This piece carries everything on a palm-sized four-rotor camera drone. Datum: floor below the rotors' centre, nose −y, z up, mm.
- Motors at (±53.3,±39.3): base Ø13.8 at z 7.6, three M1.4 screws on Ø6.6, at 60, 180 and 300° from its three 0.7 leads. Air passes through Ø69.4 openings.
- Upper shell: ducts Ø82, seam z 18; screws (±92.1,±39.3,18), (±23,0,23.5), (±8,56,26.5), (±18.2,−57.5,16.5).
- Boards: underside z 19.5; screws x ±11.3 at y −8.3, 14.6, 48.3; also (9.6,−36.3), (−9.6,−18.7).
- Camera trunnions Ø4.4 at x ±11.2–12.8, y −65, z 29.5.
- Servo 17x8.2x16.2, centre (1,−45.1), foot z 15.
- Downward camera 8.5 square, lens Ø5, y −28.
- Battery slides in from behind: rails 31 wide, z 12.3–13.3; catch 7 wide, y −13.6; socket 12 wide, back y −17.5.
- Charging plug 12.35x6.5 beside the battery at y −1.7, z 8.4.
- Each rotor lifts 0.48 N.
- 200,000 yearly.

So many seats at so many heights call for one moulding, and ABS gives the stiffness and toughness at low cost. A 1 mm deck at z 13.5 separates battery from boards. Six bosses rise from it to the rear board, and two more stand in the deeper part ahead of it, under the front one.

Each motor gets a cup on three spokes, which leave the opening free for air. Two are 2.2 mm wide and about 2.3 deep. If one took the full 0.48 N, with the rotor's axis 34.7 mm from the duct, it would see about 9 MPa. The third is a channel 3.2 mm wide inside, and ribs 2.0 mm apart pinch the three leads, which measure 2.1 side by side.

Two posts reach up to the tilt axis and form the lower half of each trunnion seat. Four ramped hooks carry the battery's rails. Windows in the deck above them let the mould form the hooks without slides. The bay's side walls stop 12 mm above the floor where the charging plug enters.

The lugs for the four rim screws are cut back to clear the shell. Left round, they would reach in to 36.4 mm from the rotor's axis, while the shell's duct wall reaches out to 36.6 at the seam, so the two would overlap by 0.2 mm. The inner side of each lug therefore stands 36.8 mm from that axis over its top 1 mm, which leaves a gap of 0.2 mm at the seam.

The model, in build123d:

```python
"""Lower frame."""

import math
from functools import cache
from build123d import *

WALL = 1.0
DRAFT, RIB_DRAFT, SHUT_OFF = 1.0, 0.6, 3.5  # degrees: on walls, on ribs and bosses, on windows where steel shuts on steel
SEAT_PLAY = 0.08
INSIDE_R, TIGHT_R, ROOT_R = WALL / 2, 0.4, 0.3  # inside corners: between walls, where room is short, and at the roots of ribs and bosses
SLOPE = math.tan(math.radians(DRAFT))
ROTOR_X, ROTOR_Y = 53.3, 39.3
CORNERS = {"front left": (1, -1), "front right": (-1, -1), "rear right": (-1, 1), "rear left": (1, 1)}
ROTORS = [(sx * ROTOR_X, sy * ROTOR_Y) for sx, sy in CORNERS.values()]
DUCT_R, THROAT_R = 41, 34.7
DECK_Z = 13.5
CHINE_Z = 16.9
SEAM_Z = 18
DECK_TOP = DECK_Z + WALL
DISH_INSET = 4.6
WAIST_Y, STRUT_R, NOTCH_R = 64, 14, 3
SPOKE_ANGLES, SPOKE_W, SPOKE_H = (0, -120), 2.2, 2.4
CHANNEL_ANGLE = 120
CHANNEL_W = 3.2
CHANNEL_H = 2.2
CHANNEL_KNEE_R = 9.8
CLIP_RADII = (14, 30)
CLIP_L = 1.4
CLIP_GAP = 2
CUP_R, CUP_Z, CUP_TOP, MOTOR_Z = 8.1, 4.3, 10, 7.6
ANVIL_D = 2.6  # a pin backs the motor's shaft through this hole while the propeller is pressed on
LIP_ARCS, LIP_H = ((-100, 36), (14, 22)), 1.0  # start and length of the lips that centre the shell
NOSE_Y = -80.4
CHEEK_X = 17.5
CHEEK_EDGE_R = 3
CHEEK_BEVEL = [  # x, then the corners (y, z, radius) of the side outline from the top down
    (13.2, [(-90, 46, 14), (-91, 12, 12), (-60, 7, 20)]),
    (18.0, [(-73, 36.2, 3), (-74.2, 20, 4), (-60, 15, 10)]),
]
CHEEK_SEAM = [(-66, SEAM_Z), (-76, 24.5)]
RECESS_X, RECESS_Y, RECESS_R = 11.2, -53.3, 4
CHIN_Z, BAY_Y = 1.2, -10
CHIN = [(CHIN_Z, 12, -35, BAY_Y - 0.6), (DECK_Z + 0.5, 16.3, -40.3, BAY_Y)]  # z, half width, front, rear
FOOT_W, FOOT_L, CHIN_FOOT = 3.6, 10.5, (8.3, -27)
CHIN_SLOTS, CHIN_SLOT_Y = (-4.5, -1.5, 1.5, 4.5), (-21.5, -19)  # cooling slots
PILOT_D, PILOT_L, CLEAR_D, COUNTERBORE_D, BOSS_D, SEAT_D, SEAT_T = 1.1, 3.6, 1.6, 2.7, 3.1, 4.7, 1.2
RIM_SCREW_R = 38.8
LUG_R = 36.8  # the tops of the rim screws' lugs keep this far from the rotor's axis, clear of the shell's duct wall
SHELL_SCREWS = [(sx * (ROTOR_X + RIM_SCREW_R), sy * ROTOR_Y, SEAM_Z) for sx, sy in CORNERS.values()]
CHEEK_SCREWS = [(x, -57.5, 16.5) for x in (18.2, -18.2)]  # they close the pod's bearings and hold the servo down
SHELL_SCREWS += [(23, 0, 23.5), (-23, 0, 23.5), (8, 56, 26.5), (-8, 56, 26.5), *CHEEK_SCREWS]
BASE_D = 13.8
MOTOR_PCD = 6.6
MOTOR_HOLES = (60, 180, 300)
TILT_Y, TILT_Z = -65, 29.5
TRUNNION_D = 4.4
TRUNNION_PLAY = 0.15
TONGUE_W = 8
HOLDER_W = 8.5
DOWN_CAMERA_Y = -28
DOWN_LENS_D = 5
MODULE = 0.8
GEAR_TEETH = 25
GEAR_LINE = -7
SERVO_Y = TILT_Y + MODULE * GEAR_TEETH * math.cos(math.radians(GEAR_LINE))
SERVO_Z = TILT_Z + MODULE * GEAR_TEETH * math.sin(math.radians(GEAR_LINE))
SERVO_X = (-7.5, 9.5)
SERVO_W = 8.2
SERVO_L = 16.2
SERVO_WALL_Z = 20.5
SERVO_FOOT = SERVO_Z + SERVO_W / 2 - SERVO_L
BOARD_Z = 19.5
FLIGHT_HOLES = [(x, y) for x in (11.3, -11.3) for y in (-8.3, 14.6, 48.3)]
VIDEO_HOLES = [(9.6, -36.3), (-9.6, -18.7)]
PACK_Y = BAY_Y + 0.1
PACK_L = 70
PACK_TOP = 12.3
HOOKS, HOOK_L, HOOK_X, GUIDE_X, GUIDE_L = (15.5, 26.5), 6, 14.55, 15.75, 62
HOOK_Z = (10.8, PACK_TOP - 0.2)
HOOK_RAMP = (2.5, 1.1)
BELLY_Z = 3.5
LATCH_W = 9
LATCH_NOSE = -5.7
LATCH_CATCH = -3.7
LATCH_PLAY = 0.35
PACK_BOARD = (26, 12.6, 0.8)
PACK_BOARD_Y = 8.2
PACK_BOARD_Z = 6
PIN_L = 4.5
PLUG_Z = PACK_BOARD_Z + PACK_BOARD[2]
USB_H = 3.4
USB_PLUG = (12.35, 6.5)  # the largest overmould of a USB Type-C plug
POWER_SOCKET = (12, -17.5, -11.4)  # width, back, shoulder


def outline(corners):
    """A face from corners (u, v) or (u, v, radius)."""
    with BuildSketch() as sketch:
        Polygon(*[c[:2] for c in corners], align=None)
        for u, v, radius in (c for c in corners if len(c) == 3):
            fillet(sketch.vertices().sort_by_distance((u, v, 0))[0], radius)
    face = sketch.sketch.face()
    return face if face.normal_at().Z > 0 else -face


def prism(plane, corners, start, end):
    """An outline on a plane, drawn out from start to end along the plane's normal."""
    return Solid.extrude(plane.offset(start) * outline(corners), plane.z_dir * (end - start))


def block(xs, ys, tip, root, draft=0.0, radius=0):
    """A rib, pad or pocket along z that has these sizes at its tip and widens by draft toward its root."""
    (x0, x1), (y0, y1), wires = sorted(xs), sorted(ys), []
    for z, g in ((tip, 0), (root, abs(root - tip) * math.tan(math.radians(draft)))):
        corners = [(x0 - g, y0 - g), (x1 + g, y0 - g), (x1 + g, y1 + g), (x0 - g, y1 + g)]
        wires.append(Plane.XY.offset(z) * outline([(*c, radius + g) if radius else c for c in corners]).outer_wire())
    return Solid.make_loft(wires, ruled=True) if draft else Solid.extrude(Face(wires[0]), (0, 0, root - tip))


def pin(x, y, d, tip, root, draft=RIB_DRAFT):
    """A boss or cored hole along z that is d across at its tip and widens by draft toward its root."""
    plane, length = Plane((x, y, tip), x_dir=(1, 1, 0), z_dir=(0, 0, root - tip)), abs(root - tip)
    return Solid.make_cone(d / 2, d / 2 + length * math.tan(math.radians(draft)), length, plane) if draft else Solid.make_cylinder(d / 2, length, plane)


def dished(solid, radius):
    """A pocket whose floor is rounded into its walls."""
    return solid.fillet(radius, solid.faces().sort_by(Axis.Z)[0].edges())


def at_height(edges, z):
    return edges.filter_by(lambda e: all(abs((e @ u).Z - z) < 0.01 for u in (0, 0.5, 1)))


def across(width, middle=0):
    return middle - width / 2, middle + width / 2


def wider(span, more):
    return span[0] - more, span[1] + more


def polar(radius, angle):
    return radius * math.cos(math.radians(angle)), radius * math.sin(math.radians(angle))


def both_sides(*solids):
    return [*solids, *(s.mirror(Plane.YZ) for s in solids)]


def at_ducts(solid, *angles):
    """A feature drawn about a rotor's axis, turned to these angles in each of the four ducts."""
    front = both_sides(*(solid.moved(Location((ROTOR_X, -ROTOR_Y), a)) for a in angles))
    return [*front, *(s.mirror(Plane.XZ) for s in front)]


def along_x(solid):
    return solid.rotate(Axis.Y, 90)


@cache
def plan(inset):
    """The airframe seen from above: four ducts round a waist."""
    with BuildSketch() as sketch:
        with Locations(*ROTORS):
            Circle(DUCT_R)
        Rectangle(2 * ROTOR_X, 2 * WAIST_Y)
        fillet(sketch.vertices().filter_by(lambda v: abs(v.Y) > 50 and abs(v.X) < 30), STRUT_R)
        fillet(sketch.vertices().filter_by(lambda v: abs(v.Y) < 1 and abs(v.X) > ROTOR_X), NOTCH_R)
        if inset:
            offset(amount=-inset, kind=Kind.INTERSECTION)
    return sketch.sketch.face()


@cache
def nose(inset):
    """What the cheeks' bevels and their round front leave of a block."""
    with BuildPart() as body:
        for x, corners in [(-x, c) for x, c in CHEEK_BEVEL[::-1]] + CHEEK_BEVEL:
            with BuildSketch(Plane.YZ.offset(x - math.copysign(1.1 * inset, x))):
                add(outline([(-25, corners[0][1]), *corners, (-25, corners[-1][1])]))
        loft(ruled=True)
        with BuildSketch(Plane.YZ):
            add(outline([(-20, 50), (-50, 50), (NOSE_Y + 1.6, 42.3, 6), (NOSE_Y - 0.4, 17.6, 8), (-62, DECK_Z), (-20, DECK_Z)]))
            if inset:
                offset(amount=-inset, kind=Kind.INTERSECTION)
        extrude(amount=20, both=True, mode=Mode.INTERSECT)
        front = body.faces().filter_by(lambda f: abs(f.normal_at().X) < 0.001 and f.center().Y < -60)
        fillet(front.edges().filter_by(lambda e: abs(e.center().X) > 10), CHEEK_EDGE_R - inset)
    return body.part


def recess(inset, waist, end):
    """The camera's bay between the cheeks; it widens from the height waist toward end."""
    with BuildPart() as body:
        for z, more in ((waist, inset), (end, inset + 0.01 * abs(end - waist))):
            with BuildSketch(Plane.XY.offset(z)):
                x, y = RECESS_X + more, RECESS_Y + more
                add(outline([(-x, -90), (x, -90), (x, y, RECESS_R + more), (-x, y, RECESS_R + more)]))
        loft()
    return body.part


@cache
def lower_skin(inset):
    """The outside of the lower frame's dish, cheeks and chin; with an inset, the room in it."""
    with BuildPart() as cheeks:
        add(prism(Plane.XZ, [(s * (CHEEK_X - inset + 0.02 * (z - SEAM_Z)), z) for s, z in ((1, 10), (1, 28), (-1, 28), (-1, 10))], 50, 90))
        add(nose(inset), mode=Mode.INTERSECT)
    with BuildPart() as chin:
        for z, x, front, rear in CHIN:
            with BuildSketch(Plane.XY.offset(z + inset)):
                x, front, rear = x - 0.75 * inset, front + 0.7 * inset, rear - inset
                add(outline([(-x, rear), (-x, front, 4), (x, front, 4), (x, rear)]))
        loft()
        if inset == WALL:
            fillet(chin.faces().sort_by(Axis.Z)[0].edges() + chin.edges().filter_by(lambda e: e.center().Y > BAY_Y - 2 and e.center().Z < DECK_Z), INSIDE_R)
    with BuildPart() as body:
        for z, more in ((DECK_Z + inset, DISH_INSET + 0.35 * inset), (CHINE_Z + inset / 2, inset + 0.05), (SEAM_Z + 1, inset - 0.05)):
            with BuildSketch(Plane.XY.offset(z)):
                add(plan(more))
        loft(ruled=True)
        add(cheeks.part)
        add(chin.part)
        if not inset:
            fillet(body.edges(Select.NEW), TIGHT_R)
        add(recess(inset, 32, 10), mode=Mode.SUBTRACT)
        if inset == WALL:
            fillet(body.edges(Select.NEW), INSIDE_R)
    return body.part


@cache
def below_seam():
    """All that lies under the seam between shell and frame, which climbs at the cheeks."""
    with BuildPart() as body:
        add(block(across(300), across(300), -40, SEAM_Z))
        ramp = prism(Plane.YZ, [*CHEEK_SEAM, (-84, CHEEK_SEAM[1][1]), (-88, SEAM_Z)], -25, 25)
        add(ramp & block(across(2 * CHEEK_X + 1.5), (-95, -60), CHEEK_SEAM[1][1] + 1, SEAM_Z - 1, SHUT_OFF))
    return body.part


def spoke_z(r):
    """Height of the spokes' middle at this radius: they climb from the motor cup to the duct."""
    return MOTOR_Z - 0.3 + (r - CUP_R) * (DECK_TOP - MOTOR_Z - 0.3) / (THROAT_R - CUP_R)


def motor_cup():
    """One motor cup on its two spokes and its channel for the leads, about the rotor's axis."""
    root, end = CUP_R - 1, THROAT_R + 1.6
    def strip(below, above, start=root, stop=end):
        return [(start, spoke_z(start) - below), (stop, spoke_z(stop) - below), (stop, spoke_z(stop) + above), (start, spoke_z(start) + above)]
    with BuildPart() as cup:
        with BuildSketch(Plane.XZ):
            add(outline([(0, CUP_TOP), (CUP_R - 0.05, CUP_TOP), (CUP_R, spoke_z(CUP_R)), (CUP_R - 0.1, CUP_Z, 0.9),
                         (CUP_R - 1.3, CUP_Z), (CUP_R - 1.4, MOTOR_Z - SEAT_T, INSIDE_R), (0, MOTOR_Z - SEAT_T)]))
        revolve()
        spoke = [(root, spoke_z(root) - 0.6), (THROAT_R + 1, spoke_z(THROAT_R) - 1.7), (end + 1.2, DECK_TOP - 0.3), (THROAT_R + 0.3, DECK_TOP - 0.1), (root, spoke_z(root) + SPOKE_H - 0.6)]
        add([prism(Plane.XZ, spoke, -SPOKE_W / 2, SPOKE_W / 2).rotate(Axis.Z, a) for a in SPOKE_ANGLES])
        way = Plane.XZ.rotated((0, 0, CHANNEL_ANGLE))
        add(prism(way, strip(0.55, 0.45 + CHANNEL_H, root, THROAT_R + 1.1), *across(CHANNEL_W + 2 * WALL)))
        sill = spoke_z(CHANNEL_KNEE_R) + 0.45
        channel = prism(way, [(5, sill), (CHANNEL_KNEE_R, sill, 3), *strip(-0.45, 6)[1:3], (5, 14)], *across(CHANNEL_W))
        floor = channel.faces().filter_by(lambda f: f.normal_at().Z < -0.5)
        add(channel.fillet(INSIDE_R, floor.edges().filter_by(lambda e: abs((e % 0.5).dot(way.z_dir)) < 0.5)), mode=Mode.SUBTRACT)
        add([prism(way, strip(0, CHANNEL_H + 0.25, *across(CLIP_L, r)), s * CLIP_GAP / 2, s * (CHANNEL_W + WALL) / 2) for r in CLIP_RADII for s in (1, -1)])
        add(dished(pin(0, 0, BASE_D + 0.3, MOTOR_Z, 14, DRAFT), INSIDE_R), mode=Mode.SUBTRACT)
        add([pin(*polar(MOTOR_PCD / 2, CHANNEL_ANGLE + a), CLEAR_D, 5, 9, 0) for a in MOTOR_HOLES] + [pin(0, 0, ANVIL_D, 5, 9, 0)], mode=Mode.SUBTRACT)
    return cup.part.solid()


def counterbores(grow=0.0):
    return [pin(x, y, COUNTERBORE_D + 2 * grow, z - SEAT_T + grow, DECK_Z - 1) for x, y, z in SHELL_SCREWS]


def hook_windows():
    """The windows in the deck through which the mould forms the battery hooks and their ramps."""
    top, end, foot = HOOK_Z[1], HOOK_L + HOOK_RAMP[0], HOOK_Z[1] - HOOK_RAMP[1]
    window = prism(Plane.YZ, [(-0.2, top), (HOOK_L, top), (end, foot), (end + 0.2, foot), (end + 0.2, DECK_TOP + 1), (-0.2, DECK_TOP + 1)], HOOK_X - 0.2, GUIDE_X)
    return both_sides(*(window.moved(Location((0, PACK_Y + y))) for y in HOOKS))


def bay_slot():
    """The slot in the battery bay's end wall for the socket and the pack's latch."""
    return block(across(LATCH_W + 0.6), (BAY_Y - 2, PACK_Y + PIN_L + 0.3), CHIN_Z + WALL, DECK_TOP + 1, SHUT_OFF)


def tongue():
    """The post under a trunnion; it fills the slot in the shell's cheek."""
    with BuildPart() as post:
        for z in (SEAM_Z - 2.5, TILT_Z - 0.1):
            with BuildSketch(Plane.XY.offset(z)):
                with Locations((RECESS_X + 0.8, TILT_Y)):
                    Rectangle(0.95 + 1.2 * (TILT_Z - z) * SLOPE, TONGUE_W + 6 * (TILT_Z - z) * SLOPE)
        loft(ruled=True)
    return post.part.solid()


def belly_wall():
    """One side of the battery bay; it guides the pack's rail, and is cut back for the charging plug."""
    root, guide, inner, outer = DECK_Z + 0.5, HOOK_Z[0], GUIDE_X, GUIDE_X + 0.3 + WALL
    clear, over = PACK_Y + PACK_BOARD_Y + USB_PLUG[0] / 2 + 0.4, PLUG_Z + (USB_H + USB_PLUG[1]) / 2 + 0.25
    with BuildPart() as wall:
        with BuildSketch(Plane.XZ):
            add(outline([(inner - 0.6, root), (inner - 0.6, DECK_Z), (inner, DECK_Z, INSIDE_R), (inner, guide), (inner + 0.1, BELLY_Z), (inner + 0.1 + WALL, BELLY_Z),
                         (outer, DECK_Z, INSIDE_R), (outer + 0.6, DECK_Z), (outer + 0.6, root)]))
        extrude(amount=PACK_L, both=True)
        with BuildSketch(Plane.YZ):
            add(outline([(PACK_Y + 0.5, root), (PACK_Y + 0.8, over), (clear, over), (clear + 1, BELLY_Z, 2), (PACK_Y + GUIDE_L - 3, BELLY_Z, 4), (PACK_Y + GUIDE_L, root)]))
        extrude(amount=2 * GUIDE_X, mode=Mode.INTERSECT)
    return wall.part.solid()


floor, (width, back, shoulder) = CHIN_Z + WALL / 2, POWER_SOCKET
with BuildPart() as room:
    add(lower_skin(WALL))
    add([pin(x, y, BOSS_D, BOARD_Z, 0) for x, y in VIDEO_HOLES], mode=Mode.SUBTRACT)
with BuildPart() as frame:
    add(lower_skin(0))
    add(room.part, mode=Mode.SUBTRACT)
    add(below_seam(), mode=Mode.INTERSECT)
    add([pin(x, y, 2 * THROAT_R, 5, 25, 0) for x, y in ROTORS], mode=Mode.SUBTRACT)
    add(at_ducts(motor_cup(), 0))
    lip = Plane.XZ * outline([(DUCT_R - 2.1, SEAM_Z + LIP_H), (DUCT_R - 2.2, CHINE_Z - 1), (DUCT_R - 0.6, CHINE_Z), (DUCT_R - 0.6, SEAM_Z), (DUCT_R - 1.15, SEAM_Z), (DUCT_R - 1.2, SEAM_Z + LIP_H)])
    add([s for start, length in LIP_ARCS for s in at_ducts(Solid.revolve(lip, length, Axis.Z), start)])
    # Screw seats; those in the rims show as lugs
    add([pin(x, y, SEAT_D, z, DECK_Z + 0.5) if z != SEAM_Z else pin(x, y, SEAT_D - 0.05, DECK_Z + 0.6, z) for x, y, z in SHELL_SCREWS])
    add([pin(x, y, BOSS_D, BOARD_Z, DECK_Z + 0.5) for x, y in FLIGHT_HOLES])
    fillet(at_height(frame.edges().filter_by(GeomType.CIRCLE), DECK_TOP).filter_by(lambda e: e.is_closed and e.radius < SEAT_D), INSIDE_R)
    add([pin(x, y, BOSS_D, BOARD_Z, 0) & block(across(40), across(100), DECK_Z + 0.5, 30) for x, y in VIDEO_HOLES])
    # Room for the shell's duct walls beside the lugs
    add([pin(x, y, 2 * LUG_R, SEAM_Z - 1, SEAM_Z + 1, 0) for x, y in ROTORS], mode=Mode.SUBTRACT)
    # Tongues that carry the pod
    add(both_sides(tongue()))
    add(along_x(pin(-TILT_Z, TILT_Y, TRUNNION_D + TRUNNION_PLAY, -15, 15, 0)), mode=Mode.SUBTRACT)
    # Pockets for the servo, the downward camera and the battery socket
    for xs, ys, foot, top in ((SERVO_X, across(SERVO_W, SERVO_Y), SERVO_FOOT, SERVO_WALL_Z), (across(HOLDER_W), across(HOLDER_W, DOWN_CAMERA_Y), CHIN_Z + WALL, CHIN_Z + 4)):
        add(block(wider(xs, WALL + SEAT_PLAY), wider(ys, WALL + SEAT_PLAY), top, foot - 0.8, RIB_DRAFT, INSIDE_R + WALL))
        fillet(frame.edges(Select.NEW), TIGHT_R)
        add(dished(block(wider(xs, SEAT_PLAY), wider(ys, SEAT_PLAY), foot, top + 1, RIB_DRAFT, INSIDE_R), TIGHT_R), mode=Mode.SUBTRACT)
    add(pin(0, DOWN_CAMERA_Y, DOWN_LENS_D + 0.4, 0, 3, 0), mode=Mode.SUBTRACT)
    add(block(across(width + 2.2), (back - 1.1, BAY_Y - 1.2), PLUG_Z + 3, floor, RIB_DRAFT))
    fillet(frame.edges(Select.NEW).filter_by(lambda e: e.center().Z < PLUG_Z + 2), ROOT_R)
    add(dished(block(across(width + 0.2), (back - 0.1, shoulder + 0.1), PLUG_Z - 0.4, DECK_Z, RIB_DRAFT, TIGHT_R), ROOT_R), mode=Mode.SUBTRACT)
    add(dished(block(across(width - 1), (back + 0.6, shoulder + 0.1), CHIN_Z + WALL, PLUG_Z, RIB_DRAFT, INSIDE_R), TIGHT_R), mode=Mode.SUBTRACT)
    add(bay_slot(), mode=Mode.SUBTRACT)
    add(block(across(LATCH_W - 1.5), (PACK_Y + LATCH_NOSE - 0.5, PACK_Y + LATCH_CATCH + LATCH_PLAY), 0, CHIN_Z + WALL + 0.1), mode=Mode.SUBTRACT)
    # Battery guides and hooks
    add(both_sides(belly_wall()))
    under, over = HOOK_Z
    hook = [(HOOK_X, over), (HOOK_X, under), (GUIDE_X + 0.05, under, TIGHT_R), (GUIDE_X + 0.05, under - 0.5), (GUIDE_X + 0.5, under - 0.5), (GUIDE_X + 0.5, over)]
    add(both_sides(*(prism(Plane.XZ, hook, -PACK_Y - y - HOOK_L - HOOK_RAMP[0], -PACK_Y - y) for y in HOOKS)))
    add(hook_windows(), mode=Mode.SUBTRACT)
    add(both_sides(block(across(FOOT_W, CHIN_FOOT[0]), across(FOOT_L, CHIN_FOOT[1]), 0, floor, 5, 1)))
    add([block(across(1.3, x), CHIN_SLOT_Y, 0, CHIN_Z + WALL + 0.1) for x in CHIN_SLOTS], mode=Mode.SUBTRACT)
    add(counterbores() + [pin(x, y, CLEAR_D, z - 2, z + 1, 0) for x, y, z in SHELL_SCREWS], mode=Mode.SUBTRACT)
    add([pin(x, y, PILOT_D - 0.05, BOARD_Z - PILOT_L, BOARD_Z + 1) for x, y in FLIGHT_HOLES + VIDEO_HOLES], mode=Mode.SUBTRACT)

result = frame.part
```
